An upright steel plate, 15 mm thick, stands against the rear of a bridge beam and rises 190 mm above it. A pneumatic cylinder is bolted to the plate's rear face; it presses downward with 490 N, 30° from plumb, along an axis parallel to that face and 32 mm behind it, and so tries to bend the plate. The plate's top edge is level, 110 mm long and free. Design a piece that stiffens this edge. In front of the plate a foot, 20 mm thick and 55 mm high, is welded to it and to the top of the 70 mm deep beam, with open space beside and above it; behind it the cylinder and its hoses need the room. Four a year, welded and painted with the frame.

The cylinder's offset puts 490 N x 40 mm, about 20 N m, into the plate. Of this, 20 N m x cos 30° = 17 N m tips the plate forward over the beam. A flange on the free edge doesn't help against that, and needn't: even a strip as narrow as the top edge, 110 x 15 mm, has a section modulus of 110 x 15² / 6 = 4125 mm³ and sees only about 4 MPa. The other 20 N m x sin 30° = 10 N m twists the plate about a plumb line. This swings the top edge round but hardly bows it, so the flange does little here too, and needn't: the same strip sees 10 N m / (110 x 15² / 3 mm³), about 1.2 MPa of shear. The plate would thus carry the cylinder without the flange. What the flange stiffens is the edge itself, against bowing forward or back: it turns the flat plate into an angle, and at 70 mm deep instead of 15 it is (70 / 15)³, about 100 times, as stiff as a strip of the plate of the same height.

I make the flange a flat piece of mild steel S235, 120 x 70 x 15 mm, laid on the top edge and welded. It is 10 mm longer than the edge. Its rear side is flush with the plate's rear face and all its overhang, 55 mm, points forward over the beam, so the cylinder can still be fitted from behind.

It is laser cut with 5 mm corner radii, and has a 24 mm hole in the forward part.

CAD program (FreeCAD, mm):

```python
"""Hold cap."""

import FreeCAD as App
import Part
from FreeCAD import Vector

UP = Vector(0, 0, 1)
PLATE_T = 15


def span(pair):
    return pair[1] - pair[0]


def slab(xs, ys, zs, radius):
    """A box between three pairs of limits, its upright edges rounded."""
    box = Part.makeBox(span(xs), span(ys), span(zs), Vector(xs[0], ys[0], zs[0]))
    upright = [e for e in box.Edges if e.BoundBox.ZLength > span(zs) / 2]
    return box.makeFillet(radius, upright)


def drill(shape, spots, out, d, depth):
    """Holes into a face that looks toward out."""
    return shape.cut([Part.makeCylinder(d / 2, depth, spot, -out) for spot in spots])


p = slab((-60, 60), (-70, 0), (0, PLATE_T), 5)
p = drill(p, [Vector(35, -42, PLATE_T)], UP, 24, PLATE_T)

result = p
Part.show(result)
```
